- Extends a robot's forearm and holds the reducer of its bending wrist joint, J5.
- Datum: the J5 axis, which is upright here, and the forearm's axis, which crosses it at height 0.
- The forearm's bar ends 126 mm before the J5 axis. Its last 53 mm has a flat at height 74, in a pocket 58 mm wide whose middle lies 27 mm to one side. This is the only place to fix to.
- J5 reducer: put in from below; flange 80 mm across, seat at height 67, pilot 62 mm, six M4 on 71.
- A belt and pulley run above height 95. The hand swings below height 49.
- A cover over the pulley lies on the part's top, level with the top of the forearm's bar at height 90, and is held by four M4 screws.
- Hand and tool: 10 kg, centred 150 mm beyond J5, and three times that weight when the arm brakes.
- It must come off and go back without re-aligning the robot.
- 30 a year.

The part lives in a slot between belt and hand, so it is a thick plate from height 52 to 90: 3 mm above the hand and 5 mm below the pulley. It is sand-cast in A356, because every gram here is carried by the whole arm. It parts at mid-thickness and needs no core. All milling is from above and below; only the 4 mm gauge hole for the zero of J5 is drilled and reamed from the side.

A tongue 54 mm wide and 16 mm thick lies on the forearm's flat. Four M6 screws hold it, with their heads sunk. Two 5 mm pins, one of them a diamond pin, bring it back to the same place.

Braking gives 10 × 9.81 × 3 × 0.29 = 85 N m at the screw row nearer the wrist. Taking only the 27 mm of width left between the counterbores and the pin hole, that is about 75 MPa, well within the aged alloy.

Round J5 the outline has a 57 mm radius, which leaves up to 16 mm outside the reducer's recess. A hollow in the top, 18 mm deep, saves weight.

CAD program (build123d, mm):

```python
"""Wrist base. x runs along the forearm's axis toward the hand, and the J5 axis stands at x = 620; z is the height."""

import math
from collections import namedtuple
from functools import cache
from build123d import *

PITCH = {3: 0.5, 4: 0.7, 5: 0.8, 6: 1, 8: 1.25, 10: 1.5, 12: 1.75, 16: 2, 18: 1, 20: 2.5}
CLEAR = {3: 3.4, 4: 4.5, 5: 5.5, 6: 6.6, 8: 9, 10: 11, 12: 13.5, 16: 17.5, 20: 22}
SINK = {3: 6.5, 4: 7.5, 5: 9.5, 6: 11, 8: 14, 10: 17, 12: 20, 16: 26}
Diamond = namedtuple("Diamond", "size length shank collar collar_t head land waist")  # the second locator beside a pilot or a round dowel; its shank is pressed in, H7/p6
DIAMOND_5 = Diamond(5, 16, 5.02, 7, 1, 4.98, 1.2, 3.8)
COLLAR_PLAY = (1, 0.2)  # across the collar, and over it
LEAD_IN = 0.5
DRAFT = 2
STOCK = 3
Reducer = namedtuple("Reducer", "outer pilot length front back circle screw count output out_circle out_screw out_count shaft bore tail plain", defaults=[0])
WAVE_J5 = Reducer(80, 62, 38, 12, 20, 71, 4, 6, 54, 42, 4, 6, 25, 19, 26)
FOREARM = 620
ZERO_HOLE = (4, 9)  # one on each side of every joint: at the joint's zero, gauge pins in the two lie against one straightedge
BAR_Y, BAR_IN, BAR_MID, BAR_OUT, BAR_END = (-77, 23), 52, 72, 90, 494
BAR_CENTRE = sum(BAR_Y) / 2
TONGUE, TONGUE_X, TONGUE_Z = 54, 444, 74
TONGUE_HOLES = [(x, BAR_CENTRE + y) for x in (456, 480) for y in (-15, 15)]
TONGUE_DOWELS = [(x, BAR_CENTRE) for x in (456, 480)]
WRIST_R, J5_FACE = 57, 67
WRIST_COVER_HOLES = [(520, -64), (585, 32), (FOREARM + 48, 0), (FOREARM, -54)]
Seat = namedtuple("Seat", "name kind plane size height cored", defaults=[0])  # a machined face, pocket, fit or ledge: its floor, diameter or (length, width, corner), depth, and cast hole


def up(z, x=0, y=0):
    """A face that looks toward +z."""
    return Plane((x, y, z), x_dir=(1, 0, 0), z_dir=(0, 0, 1))


def down(z, x=0, y=0):
    """A face that looks toward -z."""
    return Plane((x, y, z), x_dir=(1, 0, 0), z_dir=(0, 0, -1))


def flank(y, x=0, z=0, way=1):
    """A face that looks toward +y, or -y."""
    return Plane((x, y, z), x_dir=(1, 0, 0), z_dir=(0, way, 0))


def circle_of(diameter, count, start=None):
    """A bolt circle; it straddles +x unless a start angle is given."""
    turns = [math.radians((180 / count if start is None else start) + 360 * k / count) for k in range(count)]
    return [(diameter / 2 * math.cos(a), diameter / 2 * math.sin(a)) for a in turns]


def rod(diameter, z0, z1, plane=Plane.XY):
    return Solid.make_cylinder(diameter / 2, z1 - z0, plane.offset(z0))


def brick(x0, x1, y0, y1, z0, z1):
    return Solid.make_box(x1 - x0, y1 - y0, z1 - z0, Plane((x0, y0, z0)))


def turned(profile):
    """A solid of revolution about z, from (radius, z) corners."""
    return Solid.revolve(Face(Wire.make_polygon([(r, 0, z) for r, z in profile])), 360, Axis.Z)


def boss(diameter, root, tip, x=0, y=0):
    """A drafted round along z that has this diameter at its tip."""
    wide = diameter / 2 + abs(tip - root) * math.tan(math.radians(DRAFT))
    return Pos(x, y) * turned([(0, root), (wide, root), (diameter / 2, tip), (0, tip)])


def panel(length, width, corner, x=0, y=0):
    with BuildSketch() as sketch:
        with Locations((x, y)):
            RectangleRounded(length, width, corner)
    return sketch.sketch


def drafted(outline, mid, low, high, round_low=0, round_high=0):
    """An outline drawn out both ways from the parting, with draft and rounded edges."""
    with BuildPart() as part:
        for end in (low, high):
            if end != mid:
                half = Solid.extrude(Pos(0, 0, mid) * outline.face(), (0, 0, end - mid))
                add(half.draft(half.faces().sort_by(Axis.Z)[1:-1], up(mid) if end > mid else down(mid), DRAFT))
        for radius, which in ((round_low, 0), (round_high, -1)):
            if radius:
                fillet(part.faces().sort_by(Axis.Z)[which].edges(), radius)
    return part.part


def tangent(point, centre, radius, side):
    """Where a line from the point touches the circle."""
    dx, dy = point[0] - centre[0], point[1] - centre[1]
    turn = math.atan2(dy, dx) + side * math.acos(radius / math.hypot(dx, dy))
    return centre[0] + radius * math.cos(turn), centre[1] + radius * math.sin(turn)


def remove(*shapes):
    add(list(shapes), mode=Mode.SUBTRACT)


def drill(plane, spots, diameter, depth):
    remove(*[plane * Pos(x, y) * rod(diameter, -depth, 0) for x, y in spots])


def counterbore(plane, spots, screw, grip, sunk):
    """Clearance holes under the plane that the heads bear on, and room for the heads above it."""
    drill(plane.offset(sunk), spots, SINK[screw], sunk)
    drill(plane, spots, CLEAR[screw], grip)


def blind(plane, spots, diameter, depth, core, run_out):
    point = core / 2 * math.tan(math.radians(31))
    hole = turned([(0, 0.2), (diameter / 2, 0.2), (diameter / 2, -depth), (core / 2, -depth), (core / 2, -depth - run_out), (0, -depth - run_out - point)])
    remove(*[plane * Pos(x, y) * hole for x, y in spots])


def tap(plane, spots, screw, depth):
    """Blind threads, drilled three pitches deeper."""
    blind(plane, spots, screw, depth, round(screw - PITCH[screw], 1), 3 * PITCH[screw])


def ream(plane, spots, diameter, depth):
    """Blind dowel holes, H7."""
    blind(plane, spots, diameter, depth, diameter - 0.2, 0.6)


def collar_room(plane, pin):
    """The counterbore that shuts in a diamond pin's collar."""
    drill(plane, [(0, 0)], pin.collar + COLLAR_PLAY[0], pin.collar_t + COLLAR_PLAY[1])


def zero_holes(*planes):
    for plane in planes:
        ream(plane, [(0, 0)], *ZERO_HOLE)


def machine(seats):
    for seat in seats:
        if seat.kind == "fit":
            r, h = seat.size / 2, seat.height
            remove(seat.plane * turned([(0, 0), (r, 0), (r, h - LEAD_IN), (r + LEAD_IN, h), (0, h)]))
        elif seat.kind == "ledge":
            remove(seat.plane * brick(-seat.size[0] / 2, seat.size[0] / 2, 0, seat.size[1], 0, seat.height))
        elif isinstance(seat.size, tuple):
            extrude(seat.plane * panel(*seat.size), seat.height, mode=Mode.SUBTRACT)
        else:
            remove(rod(seat.size, 0, seat.height, seat.plane))


def case_holes(reducer):
    return circle_of(reducer.circle, reducer.count)


J5_PLANE = down(J5_FACE, FOREARM)
WRIST_BASE_SEATS = [
    Seat("cover face", "face", up(BAR_OUT, 560, -10), (244, 142, 10), STOCK),
    Seat("tongue", "pocket", down(TONGUE_Z, BAR_END - 31, BAR_CENTRE), (64, 84, 11), STOCK),
    Seat("J5 reducer face", "pocket", J5_PLANE, WAVE_J5.outer + 2, J5_FACE - BAR_IN),
    Seat("pilot of the J5 reducer", "fit", down(BAR_OUT + 0.5, FOREARM), WAVE_J5.pilot, BAR_OUT + 0.5 - J5_FACE),
]


def wrist_outline(inset):
    radius, centre = WRIST_R - inset, (FOREARM, 0)
    low, high, chin = (BAR_END + 2 + inset, BAR_Y[0] + inset), (BAR_END + 2 + inset, BAR_Y[1] - inset), (FOREARM + 22 - inset / 2, -68 + inset)
    with BuildSketch() as sketch:
        with BuildLine():
            first, last = tangent(high, centre, radius, -1), tangent(chin, centre, radius, 1)
            FilletPolyline(first, high, low, chin, last, radius=22 - inset)
            ThreePointArc(last, (FOREARM + radius, 0), first)
        make_face()
    return sketch.sketch


@cache
def wrist_base_skin():
    with BuildPart() as part:
        add(drafted(wrist_outline(0), BAR_MID, BAR_IN, BAR_OUT + STOCK, 9))
        add(drafted(panel(70, TONGUE, 10, TONGUE_X + 35, BAR_CENTRE), BAR_MID, TONGUE_Z - STOCK, BAR_OUT + STOCK))
        remove(drafted(panel(54, 60, 14, 540, -20), BAR_OUT + 4, BAR_MID, BAR_OUT + 4, 6))
        remove(*[boss(WAVE_J5.pilot - 10, end, BAR_MID, FOREARM) for end in (BAR_IN - 1, BAR_OUT + 4)])
    return part.part


with BuildPart() as part:
    add(wrist_base_skin())
    machine(WRIST_BASE_SEATS)
    counterbore(up(TONGUE_Z + 9), TONGUE_HOLES, 6, 9, 7)
    drill(up(BAR_OUT), TONGUE_DOWELS, 5, BAR_OUT - TONGUE_Z)
    collar_room(down(TONGUE_Z, *TONGUE_DOWELS[-1]), DIAMOND_5)
    tap(J5_PLANE, case_holes(WAVE_J5), WAVE_J5.screw, 10)
    tap(up(BAR_OUT), WRIST_COVER_HOLES, 4, 10)
    zero_holes(flank(WRIST_R, FOREARM, BAR_MID + 6))

result = part.part
```
